We need the support leg of a pallet stacker. Two of them run forward from the chassis, under the forks, to the load wheels. Measure lengths from the leg's rear end. Two chassis bulkheads hold it, at 0 to 20 mm and at 207 to 232 mm, and are cut to suit its section. The load wheels' pivot lies at 1,230 mm and pushes up with 9.2 kN. It sits in two 15 mm side plates, which are joined to the leg's front end. The wheels sweep back to 1,130 mm.

The lowered fork comes down over the leg like a lid: 143 mm free between its ribs, and its top sheet's underside 84 mm above the floor. Keep 20 mm of floor clearance. One leg of each truck carries a height sensor on top, with two M5 screws, 38 mm either side of the leg's centreline, at 399 mm. We build 400 legs a year.

The leg is a cantilever in a very low space, so I fill that space with solid bar. A section of 130 × 55 mm leaves 6.5 mm to the fork's ribs on each side. With 6 mm left under the fork's sheet, it clears the floor by 23 mm.

The worst section is at the front bulkhead, 998 mm behind the wheel pivot: 9.2 kN × 0.998 m = 9.2 kN m, and 9.2 × 10⁶ / 65,500 mm³ = 140 MPa. At this thickness S355 yields at 335 MPa, a factor of 2.4, which leaves room for bumps, and it welds well to bulkheads and side plates.

Flat bar can be ordered in this section, so the leg is only sawn to 1,120 mm, drilled and tapped. That length stops 10 mm short of the wheels. Both legs get the two M5 holes, 14 mm deep, so that one part serves left and right.

The part in build123d (millimetres):

```python
"""Leg."""

from build123d import *

MID_Y = 440
LEG_W, LEG_H, LEG_END = 130, 55, 1560
HEIGHT_ENCODER_Y = 839
HEIGHT_ENCODER_PITCH = 76
SIDES = (1, -1)
CUT = Mode.SUBTRACT
DOWN = (0, 0, -1)
ON_BASE = (Align.CENTER, Align.CENTER, Align.MIN)


def rod(d, starts, way, length, mode=Mode.ADD):
    """A round feature from each start, along way."""
    with Locations(*[Plane(start, z_dir=way).location for start in starts]):
        Cylinder(d / 2, length, align=ON_BASE, mode=mode)


def drill(d, starts, way, depth):
    rod(d, starts, way, depth, CUT)


with BuildPart() as leg:
    with BuildSketch(Plane.XZ):
        Rectangle(LEG_W, LEG_H)
    extrude(amount=-(LEG_END - MID_Y))
    drill(5, [(s * HEIGHT_ENCODER_PITCH / 2, HEIGHT_ENCODER_Y - MID_Y, LEG_H / 2) for s in SIDES], DOWN, 14)

result = leg.part
```
